One side of a robot's thigh turns freely on bearings at hip and knee while the other side is driven. From the hip axis, with y to the rear and z up, the bearings are 35 mm across and 11 mm wide, at z = 0 and z = -460 mm; each reaches 9 mm into this piece from its inner face. A motor block is held at z = -229 by M6 screws at y = -54, -22 and 10 and by 6 mm dowels at y = -38 and -6. A rod block is held at z = -386 by M5 screws at y = -3 and 9. A front cover has 2.9 mm tapping screws at (-58, -204) and (-53, -330), and a cap or an encoder has M3 screws 22 mm either side of the knee. At peak this side carries 131 N m and 2.4 kN between motor block and knee. Four a year.

All the neighbours lie in one plane, so a flat plate does the job, milled from 7075. Ten millimetres is enough for a 9 mm bearing seat with a 1 mm lip behind it, bored through at 30 mm. The seats are 35.02 mm, so that the plate slides over bearings already on their pins.

The outline follows the screws: 76 mm wide at the hip, wider in front beside the motor, and narrow at the knee.

Three windows take out weight. Beside the lowest one, two strips remain, about 13.5 and 17 mm wide and 75 mm apart. The moment puts 131 / 0.075 = 1.75 kN in each, and half the direct load adds 1.2 kN. On 135 mm² that is about 22 MPa. All window corners have a 10 mm radius, which suits a stout cutter and keeps the stress from peaking.

CAD program (CadQuery, mm):

```python
"""Thigh idler plate."""

import cadquery as cq

CLEAR = {2: 2.4, 2.5: 2.9, 3: 3.4, 4: 4.5, 5: 5.5, 6: 6.6, 8: 9, 10: 11}
BEARINGS = {"6803": (17, 26, 5), "6805": (25, 37, 7), "6202": (15, 35, 11), "7000 pair": (10, 26, 16), "ZKLN1034": (10, 34, 20)}
HOLE_LEAD_IN = 0.3
PIN_SLIP = {3: 3.02, 4: 4.02, 5: 5.02, 6: 6.02, 8: 8.02}  # reamed for pins that the piece slips over
STUB_SEAT = 35.02

THIGH = 460
STUB_GAP = 3
STUB_COLLAR = 1
STUB_LONG = STUB_COLLAR + BEARINGS["6202"][2]
THIGH_X, THIGH_PLATE = 70, 10
KNEE_MOUNT = (-238, -220)
KNEE_STOP = (-392, -380)
KNEE_MOUNT_SCREWS, KNEE_STOP_SCREWS, THIGH_COVER_SCREWS = (-54, -22, 10), (-3, 9), [(-58, -204), (-53, -330)]
KNEE_MOUNT_DOWELS = (-38, -6)
KNEE_ENCODER = 22


def rounded(corners):
    """The sketch of an outline; a third number rounds that corner."""
    points = [c[:2] for c in corners]
    outline = cq.Sketch().polygon(points + points[:1])
    for y, z, r in corners:
        outline = outline.vertices(cq.selectors.NearestToPointSelector((y, z, 0))).fillet(r).reset()
    return outline


def prism(corners):
    """An outline drawn through the plate, from its inner face."""
    return cq.Workplane("YZ", origin=(-THIGH_X, 0, 0)).placeSketch(rounded(corners)).extrude(-THIGH_PLATE)


plate = prism([(-38, 38, 36), (-38, -80, 60), (-68, -185, 40), (-66, -300, 100), (-34, -THIGH - 28, 26), (26, -THIGH - 28, 26), (26, -300, 100),
               (38, -150, 100), (38, 38, 36)])
for window in ([(-20, -52, 10), (20, -52, 10), (20, -112, 10), (-28, -112, 10)],
               [(-32, -128, 10), (20, -128, 10), (15, -205, 10), (-44, -205, 10), (-47, -180, 10)],
               [(-51, -254, 10), (10, -254, 10), (8, -368, 10), (-37, -368, 10), (-37, -326, 10), (-51, -312, 10)]):
    plate = plate.cut(prism(window))

# bearing seats and reamed dowel holes, with a lead-in at their mouths
plate = (
    plate
    .pushPoints([(0, -THIGH), (0, 0)]).cboreHole(30, STUB_SEAT, STUB_LONG - STUB_GAP)
    .pushPoints([(y, sum(KNEE_MOUNT) / 2) for y in KNEE_MOUNT_DOWELS]).hole(PIN_SLIP[6])
    .faces(">X").edges().filter(lambda e: e.IsClosed()).chamfer(HOLE_LEAD_IN)
)

# screw holes
result = (
    plate
    .pushPoints([(y, sum(KNEE_MOUNT) / 2) for y in KNEE_MOUNT_SCREWS]).hole(CLEAR[6])
    .pushPoints([(y, sum(KNEE_STOP) / 2) for y in KNEE_STOP_SCREWS]).hole(CLEAR[5])
    .pushPoints(THIGH_COVER_SCREWS).hole(CLEAR[3])
    .pushPoints([(-KNEE_ENCODER, -THIGH), (KNEE_ENCODER, -THIGH)]).hole(3)
)
```
